Please design the holder for a home sensor beside a worm gearbox. Take x across from the gearbox's mid-plane, y along it from the output shaft, z up from the floor of its side pocket.

The sensor is 32 × 20 × 8 mm, weighs 25 g and has two M3 screws 22 mm apart along y. Its back must lie at x 52, centred on y 0, z 9, facing outward. It looks for a steel pin end that passes at x 64; its range is 8 mm.

The pocket runs from a flat web at x 30 to x 51.5. An M8 bolt with a flange nut comes up through its floor at x 42.5, y −50. That bolt also holds the gearbox down, so it must not lose tension. The holder goes in sideways through a window from y −64 to 61 and z −8 to 26. Expect vibration and dry indoor air. We need 450 a year.

The sensor's face comes to x 60, 4 mm from the pin and half its range. The holder only has to keep that gap under vibration.

One piece of 3 mm DC01, laser cut and folded once, does it. The base lies on the pocket floor and reaches back to the M8 bolt, so it needs no fastening of its own. A single bolt would let it turn, so its long edge runs at x 30.5, half a millimetre from the gearbox's web. That stops it turning inward, but not outward: the edge runs only 8 mm past the bolt, and the bolt's 9 mm hole adds half a millimetre of play, so the holder could turn nearly 8° and bring the sensor about 7 mm outward, into the pin's path. Press the upright back until the long edge meets the web, and hold it there while the nut is tightened. The gap is then at most 4.5 mm, and the nut's grip keeps it.

The upright is 40 mm wide and 22 mm high, and passes the window. Its outer face is the sensor's seat at x 52. Two M3 threads are tapped straight into the sheet; 3 mm gives six turns, plenty for 25 g. Their centres lie only 3 mm above the end of the fold, which would pull the holes out of shape, so they are drilled and tapped after folding. A relief cut at the end of the fold lets the base run on at full width.

The finish is blackening. Powder coat under the gearbox bolt would creep and cost it tension.

CAD program (CadQuery, mm):

```python
"""Switch bracket."""

import math

import cadquery as cq

SHAFT_Z = 151
CLEAR = {3: 3.4, 4: 4.5, 5: 5.5, 6: 6.6, 8: 9, 10: 10.2}
BOX_SIDE = 51.5
BOX_DROP = 102
BOX_WALL = 7
BOX_WEB = 30
BOX_HOLE_T = 42.5
BOX_HOLE_Y = 50
BOX_Z = SHAFT_Z - BOX_DROP
SWITCH_Z = 65
SWITCH_SCREW = 11
BRACKET_T, BRACKET_FACE, BRACKET_TOP, BRACKET_HALF = 3, 52, 78, 20

edge, inner, end = BRACKET_FACE - 2 * BRACKET_T, BOX_WEB + 0.5, -BOX_HOLE_Y - 11  # the gearbox's web stops it turning inward; hold it against the web while the nut is tightened
base = (
    cq.Workplane("XY")
    .polyline([(inner, BRACKET_HALF), (inner, end), (BOX_SIDE, end), (BOX_SIDE, -BRACKET_HALF - 3), (edge - 2, -BRACKET_HALF - 3), (edge - 2, -BRACKET_HALF),
               (edge, -BRACKET_HALF), (edge, BRACKET_HALF)])
    .close()
    .extrude(BRACKET_T)
    .edges("|Z and (<X or <Y)")
    .fillet(3)
    .faces(">Z")
    .workplane(origin=(BOX_HOLE_T, -BOX_HOLE_Y, 0))
    .hole(CLEAR[8])
)

floor = BOX_Z + BOX_WALL
high = BRACKET_TOP - floor
bend_z = 2 * BRACKET_T  # height of the bend's axis, above edge
s = math.sqrt(0.5)
upright = (
    cq.Workplane("XZ")
    .moveTo(edge, 0)
    .lineTo(edge, BRACKET_T)
    .threePointArc((edge + BRACKET_T * s, bend_z - BRACKET_T * s), (BRACKET_FACE - BRACKET_T, bend_z))
    .lineTo(BRACKET_FACE - BRACKET_T, high)
    .lineTo(BRACKET_FACE, high)
    .lineTo(BRACKET_FACE, bend_z)
    .threePointArc((edge + 2 * BRACKET_T * s, bend_z - 2 * BRACKET_T * s), (edge, 0))
    .close()
    .extrude(BRACKET_HALF, both=True)
    .edges("|X and >Z")
    .fillet(3)
    .faces(">X")
    .workplane(origin=(BRACKET_FACE, 0, SWITCH_Z - floor))
    .pushPoints([(e * SWITCH_SCREW, 0) for e in (1, -1)])
    .hole(3)  # M3
)

result = base.union(upright)
```
